Two equal rods stand under each lifting pin of a tug. One keeps the pin's long spring upright, the other stops the pin's lift plate from turning. One design should serve both places. Heights in mm above the bay floor:

- Bay floor: 8 mm plate with an M6 thread right through; nothing may stick out below.
- Spring: wire 1.6, outside Ø18, with its lower end at 3.
- The pin's foot is a ring, Ø25 outside and Ø19.5 inside, that comes down to 4. If it overtravels, the rod must catch it.
- Lift plate: 6 thick, travelling from 8 to 58 at its underside, with a Ø13.6 hole round the rod. It drags sideways with up to 70 N.
- Fitted from above with a spanner.
- 800 a year.

A flange is wanted at height 3 for three reasons: the spring stands on it, the pin's foot can land on it, and a spanner must grip it. Hexagon bar, 22 mm across flats, gives all three. Left 3 mm thick, it is wider than the spring and reaches under the ring of the foot.

Above it the rod is turned to 13 mm. That leaves 0.9 mm a side inside the spring and 0.3 mm in the lift plate's hole. It ends at 80, so the plate, whose top rises to 64, never leaves it.

Below is an M6 stud, 8 mm long, flush with the plate's underside. A side push of 70 N at 64 mm is held by the flange's 11 mm half-width. This adds about 410 N to the stud, or 27 N/mm² at its 4.4 mm relief. Blackened C45 does for that.

The part in build123d (millimetres):

```python
"""Guide rod. One guides the pin's spring, the other keeps the lift plate from turning."""

from build123d import *

EDGE = 0.5  # lead-in chamfer of turned pieces
HEX = 22  # hexagon bar, across flats
SEAT_T = 8
ROD_D = 13
ROD_L = 80
ROD_FOOT = 3
ROD_THREAD = 6


def stepped(steps, sign=1, edge=EDGE):
    """Points (radius, z) along steps (diameter, from, to) of a shaft (sign 1) or a bore (-1), with lead-in chamfers."""
    points = []
    for k, (d, z0, z1) in enumerate(steps):
        for z, way, other in ((z0, 1, k - 1), (z1, -1, k + 1)):
            rise = sign * (d - steps[other][0]) / 2 if 0 <= other < len(steps) else 2 * edge
            points += [(d / 2 - sign * edge, z), (d / 2, z + way * edge)][::way] if rise > edge and d else [(d / 2, z)]
    return points


def half_section(outside, bore=(), grooves=()):
    """The sketch of a turned piece about z."""
    inside = stepped(bore, -1) if bore else [(0, outside[0][1]), (0, outside[-1][2])]
    with BuildSketch(Plane.XZ) as section:
        Polygon(*stepped(outside), *inside[::-1], align=None)
        for d, z0, z1 in grooves:
            with Locations((d / 2, z0)):
                Rectangle(d, z1 - z0, align=Align.MIN, mode=Mode.SUBTRACT)
    return section.sketch


HEX_D = 25  # the bar's corners are skimmed to this
ROD_OUTSIDE = [(ROD_THREAD, -SEAT_T, 0), (HEX_D, 0, ROD_FOOT), (ROD_D, ROD_FOOT, ROD_L)]
ROD_GROOVES = [(4.4, -1.5, 0)]
outside = ROD_OUTSIDE
grooves = ROD_GROOVES

with BuildPart() as piece:
    revolve(half_section(outside, grooves=grooves), Axis.Z)
    with BuildSketch(Plane.XY.offset(outside[0][1])):
        RegularPolygon(HEX / 2, 6, major_radius=False)
    extrude(amount=outside[-1][2] - outside[0][1], mode=Mode.INTERSECT)

result = piece.part
```
